- The pivot tube at the top of a demolition arm's last section; it turns on a fixed, greased pin.
- Datum: the middle of the pivot.
- Pin: 30 mm, greased from a hole near its middle.
- Fork that holds the pin: inner faces 103 mm apart.
- The section's side plates, 6.35 mm thick with inner faces 83.3 mm apart, are welded round the tube. Two lugs between them are welded to it too.
- Two bronze bushes, 30 x 36 mm and 30 mm long, and two dust seals, 40 mm outside and 4 mm wide, are pressed in.
- Load: up to 60 kN across the pin, in slow swings with hard knocks.
- Wet concrete dust all round.
- 60 a year.

One tube carries both bushes, so they stay in line. It is turned from S355 bar to 57.15 mm outside and 102 mm long, which leaves 0.5 mm of play at each side of the fork.

Each end has a 40 mm seat for the dust seal and behind it a 36 mm seat for the bush. The bushes sit as far apart as the seals allow, and bear 60 kN / (2 × 30 × 30) = 33 MPa. The wall is 10.6 mm round the bushes and 8.6 mm round the seals, enough to weld plates and lugs to.

Between the bushes the bore is 32 mm. That 1 mm gap round the pin is the grease store, and fresh grease pushes outward through both bushes toward the seals. The bushes' seats are turned under size and bored in line after welding, because the welds pull the tube.

CAD program (build123d, mm):

```python
"""Stick hub."""

from build123d import *

BIG, SMALL = 30, 25  # pin diameters
BUSH_D, BUSH_L = {BIG: 36, SMALL: 30}, {BIG: 30, SMALL: 25}
MAIN_HUB_D, HUB_HALF, DUST_SEAL = 57.15, 51, (40, 4)


def section(*points):
    """The half section of a round piece from (diameter, z) or (diameter, z, chamfer)."""
    spots, out = [Vector(p[0] / 2, 0, p[1]) for p in points], []
    for i, (point, spot) in enumerate(zip(points, spots)):
        neighbours = (spots[i - 1], spots[(i + 1) % len(spots)])
        out += [spot + (n - spot).normalized() * point[2] for n in neighbours] if len(point) == 3 else [spot]
    return Face(Wire.make_polygon(out))


half = HUB_HALF

seal_d, seal_w = DUST_SEAL
seat, floor = half - seal_w, half - seal_w - BUSH_L[BIG]
end = [(MAIN_HUB_D, half, 1), (seal_d, half, 0.5), (seal_d, seat), (BUSH_D[BIG], seat, 0.5), (BUSH_D[BIG], floor), (BIG + 2, floor)]
with BuildPart() as p:
    revolve(section(*end, *[(k[0], -k[1], *k[2:]) for k in end[::-1]]), Axis.Z)

result = p.part
```
